- Takes the force of clamping bolts into a sheet-metal air box, which they press down on a filter or raise 13 mm.
- Datum: the shoulder on the box's side, midway between its front and back plates. The plates are 457 apart over their outsides.
- M8 bolts turn in fixed brackets above, on a line 36 mm from the cabinet wall. One side of the box has a bolt at the middle, the other has two at ±185.
- Box clamped: bolt tips are 18.3 mm above the shoulder and the lowest bracket nut is 54.2 above. Box raised: 5.3 and 41.2.
- Load: 925 N on the single bolt, or 460 N on each of the pair.
- Sits in contaminated air; welded to 1.5 mm 304.
- Needed: 4,000 a year, one for each side.

Thin sheet can't take 925 N at one point, so a bar has to carry it to the end plates. Square box tube is stiff, comes as stock and only needs sawing and drilling. I use 304, to weld to the box.

The size is 30 x 30 x 2 mm, 457 long, so it ends over both plates. The single bolt gives 925 x 457 / 4 = 106 N·m. At the drilled section that is about 75 MPa, against a yield of 205.

The height also suits the travel. When the box is raised, the bolt's tip comes to 5.3 mm above the shoulder, and the tube's inner floor is at 2. A weld nut 6.5 mm high on top reaches 36.5, under the bracket's nuts at 41.2.

Three 10.5 mm holes in the top wall, at the middle and at ±185, locate the weld nuts. One part then serves both sides.

CAD program (OpenSCAD, mm):

```openscad
// Lift bar. Carries the lift bolts' nuts, and leads their force to the plenum's plates
// The origin is the tube's centre, 15 above the shoulder; x runs from plate to plate and z up

$fn = 96;

TUBE_WALL = 2;
SUPPLY = [457, 1219, 78];
LIFT_BAR = 30;
LIFT_PITCH = 185;
WELD_NUT_PILOT = 10.5;

module holes(d, places, reach = 6) {
    for (p = places)
        translate(p)
            cylinder(d = d, h = 2 * reach, center = true);
}

module rounded_rectangle(width, height, r) {
    offset(r = r)
        square([width - 2 * r, height - 2 * r], center = true);
}

module box_tube(width, height, length) {
    rotate([90, 0, 90])
        linear_extrude(length, center = true)
            difference() {
                rounded_rectangle(width, height, TUBE_WALL + 1);
                rounded_rectangle(width - 2 * TUBE_WALL, height - 2 * TUBE_WALL, 1);
            }
}

difference() {
    box_tube(LIFT_BAR, LIFT_BAR, SUPPLY[0]);
    holes(WELD_NUT_PILOT, [for (k = [-1, 0, 1]) [k * LIFT_PITCH, 0, LIFT_BAR / 2]]);
}
```
